- Stiffens a corner of a shaker's tray, where a post stands that holds the load's clamp.
- Datum: the post's axis, on the underside of the tray. The tray is 2.5 mm aluminium sheet.
- The post's M8 stud comes down through an 8.2 mm hole in the tray and takes a nut from below. Its length will be cut to suit.
- The tray's outer edges are 16 mm away in x and 11.5 mm in y. The part must not show beyond them.
- At the front corners a 19 mm column meets the tray 23.5 mm inward in x and 40 mm inward in y.
- The post pulls up with 160 N and tips with about 8 N m, in a direction that rotates up to 2,500 times a minute.
- The top of the tray must stay flat for a plate above.
- Two left and two right corners; 8,000 pieces a year.

Thin sheet alone would flex round the post, so a 6 mm gusset of 6061-T6 goes under each corner. The nut clamps post, tray and gusset together.

Its two arms reach 43 mm inward along x and 45 mm along y, to spread the tipping load. A full rectangle of that size would run into the column at the front corners. The inner edge is therefore cut on a slant, which clears the column by about 5 mm. The outer edges stop 2.5 and 1.5 mm inside the tray's outline.

Two M3 threads, near the ends of the arms, hold the gusset to the sheet and keep it from turning. Their countersunk screws come from above, so the tray stays flat.

The part is laser-cut from plate, then drilled and tapped. All holes go straight through one thickness, so the same piece turned over fits the opposite hand. One part number serves all four corners.

The part in CadQuery (millimetres):

```python
"""Corner bracket. A gusset under the tray's corner, about its post; turned over, it fits the next corner.
The origin is on the post's axis at mid-thickness, 3 mm below the underside of the tray."""

import cadquery as cq

POST_HOLE = 8.2
BRACKET_T, BRACKET_LEG, BRACKET_SCREWS = 6, 43, [(34, -2), (-5, 34)]  # about the post


x, y, leg = -13.5, -10, BRACKET_LEG
bracket = (
    cq.Workplane("XY")
    .polyline([(x, y + 7), (x + 7, y), (leg, y), (leg, y + 10), (x + 11, leg + 2), (x, leg + 2)])
    .close()
    .extrude(BRACKET_T / 2, both=True)
    .edges("|Z")
    .fillet(2)
    .faces(">Z")
    .workplane(origin=(0, 0, 0))
    .hole(POST_HOLE)
    .pushPoints(BRACKET_SCREWS)
    .hole(3)
)

result = bracket
```
